- Upright of the bracket that holds a 40 inch display behind a machine tower, facing the patient.
- Heights are from the floor.
- Below: a steel foot plate, 10 mm thick, bolted to the tower. Its flat side face is free for the post from 1410 to 1550. The plate stands out 150 mm behind the tower before it reaches the post.
- Above: a horizontal arm of 50 mm square steel tube, its middle at 1875. It meets the post's side at a right angle and is welded there.
- The display weighs 12.4 kg, its middle about 310 mm to the side of the post.
- Somebody may push its far edge with 200 N, 800 mm from the post. It should not visibly swing.
- Indoors, painted, in view. Ends can be touched by hand.
- Quantity: 20 a year.

Weight hardly loads this post: 122 N x 0.31 m = 38 N m, under 4 MPa. The push on the display's edge counts for more, as it twists the post with 200 x 0.8 = 160 N m. A closed section resists that well and an open channel doesn't, so I take square tube.

At 50 x 50 x 4 mm the shear from the push is 160,000 / (2 x 46² x 4) = 9.5 MPa. The arm is also 50 mm square, so its end lands on a face of its own width, and a 4 mm wall is easy to weld without burning through.

Swing is another matter. Between foot plate and arm the post twists by 160,000 x 325 / (80,000 x 4 x 46³) = 0.0017 rad, which moves the display's edge 1.3 mm. But the 10 mm foot plate bends over its free 150 mm by 160,000 x 150 / (210,000 x 140 x 10³ / 12) = 0.0098 rad, which adds about 8 mm. So as drawn the display swings visibly. The post can stay as it is, but the foot plate must be 20 mm thick before the bracket is made, thickened on the side away from the post and with bolts 10 mm longer. That leaves about 2 mm in all.

The post is 490 mm long, from the foot plate's lower edge at 1410 to the arm's top at 1900. It lies against the foot plate over the full 140 mm, which gives two long welds. It needs only two square saw cuts. The edges of both ends are broken before painting, as hands can reach them.

The part in CadQuery (millimetres):

```python
"""Display post, upright; z = 0 is its lower end, 1410 above the floor."""

import cadquery as cq

DISPLAY_AT = (98, 690, 1875)
MAST = 50
MAST_WALL = 4
MAST_Z = (1410, 1550)


def box_section(size, wall, length):
    """A square tube with rounded corners, one corner of its box at the origin."""
    bore = size - 2 * wall
    outer = (
        cq.Workplane("XY")
        .box(size, size, length, centered=False)
        .edges("|Z")
        .fillet(1.5 * wall)
    )
    inner = (
        cq.Workplane("XY")
        .box(bore, bore, length, centered=False)
        .edges("|Z")
        .fillet(0.5 * wall)
        .translate((wall, wall, 0))
    )
    return outer.cut(inner)


post = box_section(MAST, MAST_WALL, DISPLAY_AT[2] + MAST / 2 - MAST_Z[0])

result = post
```
